Four arms meet in the body of a quadcopter, clamped between two level plates 30 mm apart. Design the upper one. Origin at the body's centre, y forward, sizes in mm.

- Arms at 45°, 135°, 225° and 315°. Each has two clamp blocks, 10 x 37, at radii 56 and 98, with M3 screws 15.5 to each side of the arm's line, put in from above.
- Each arm can lift 32 N at radius 360.
- A battery tray lies on top, held by M3 screws at (±48, ±66) that nobody can reach from below. A hard landing puts 46 N on it.
- These must lift straight out past the fitted plate: a 78 diameter board at the centre; boxes of 50 x 36 at (0, 76), 36 x 22 at (0, −68) and 26 x 44 at (−68, 0). A plug, 13.5 x 27, rises at (62, 0).
- The plate passes through a 215 diameter ring.
- 80 a year.

The plate has to tie four arms together and still be mostly holes. At the inner clamps an arm's moment is 32 N x 309 mm = 9.9 N m. Over the 31.5 mm between the plates' middles, that puts 314 N into this one. A closed hub ring, between radii 40.5 and 48, takes those forces from all four arms, and its 81 mm opening lets the round board out.

Spokes 44 mm wide carry the clamp screws with 4.8 mm of metal outside each hole. They also leave the windows wide enough: at the inner edge of the 50 mm box, the opening is 53.8 mm. A 9 mm rim joins the spokes at radius 107, which clears the ring. A 16 mm hole between each pair of clamps saves weight.

It is laser cut from 1.52 mm 7075-T6, as a flat profile needs no tooling. The four tray holes are 4.2 mm, for clinch nuts pressed in from below, so those screws need no hand underneath. The nuts must be hardened ones, for sheet to 90 HRB: this plate is about 87 HRB, and common clinch nuts stop at about 80.

The model, in CadQuery:

```python
"""Upper plate. Its closed hub ring takes the four arms' root moments. The signal board, the flight controller and the radios lift out through it."""

import math
import cadquery as cq

M3_CLEAR = 3.4
CLINCH_HOLE = 4.2
ARM_ANGLES = (45, 135, 225, 315)  # front right, front left, rear left, rear right
CLAMP_BOLT = 15.5
CLAMP_RADII = (56, 98)
PLATE_R, PLATE_T = 107, 1.52
SPOKE_W, RIM_W, HUB_R = 44, 9, 48
BOARD_R = 39
TRAY_SCREWS = [(x, y) for x in (-48, 48) for y in (-66, 66)]


def sin(degrees):
    return math.sin(math.radians(degrees))


def cos(degrees):
    return math.cos(math.radians(degrees))


def polar(angle, along, across=0.0):
    return along * cos(angle) - across * sin(angle), along * sin(angle) + across * cos(angle)


CLAMP_HOLES = [polar(a, r, s * CLAMP_BOLT) for a in ARM_ANGLES for r in CLAMP_RADII for s in (-1, 1)]


def plate_windows(hub_r, spoke_w):
    """The openings between the arms."""
    rim_r = PLATE_R - RIM_W
    half = spoke_w / 2
    xi, yi = polar(ARM_ANGLES[0], math.sqrt(hub_r**2 - half**2), -half)
    xo, yo = polar(ARM_ANGLES[0], math.sqrt(rim_r**2 - half**2), -half)
    window = (
        cq.Workplane("XY")
        .moveTo(xi, -yi)
        .lineTo(xo, -yo)
        .threePointArc((rim_r, 0), (xo, yo))
        .lineTo(xi, yi)
        .threePointArc((hub_r, 0), (xi, -yi))
        .close()
        .extrude(PLATE_T)
        .edges("|Z")
        .fillet(3)
    )
    windows = window
    for a in (90, 180, 270):
        windows = windows.union(window.rotate((0, 0, 0), (0, 0, 1), a))
    return windows


plate = (
    cq.Workplane("XY")
    .circle(PLATE_R)
    .circle(BOARD_R + 1.5)
    .polarArray(sum(CLAMP_RADII) / 2, 45, 360, 4)
    .circle(8)
    .pushPoints(CLAMP_HOLES)
    .circle(M3_CLEAR / 2)
    .pushPoints(TRAY_SCREWS)
    .circle(CLINCH_HOLE / 2)
    .extrude(PLATE_T)
    .cut(plate_windows(HUB_R, SPOKE_W))
)

result = plate
```
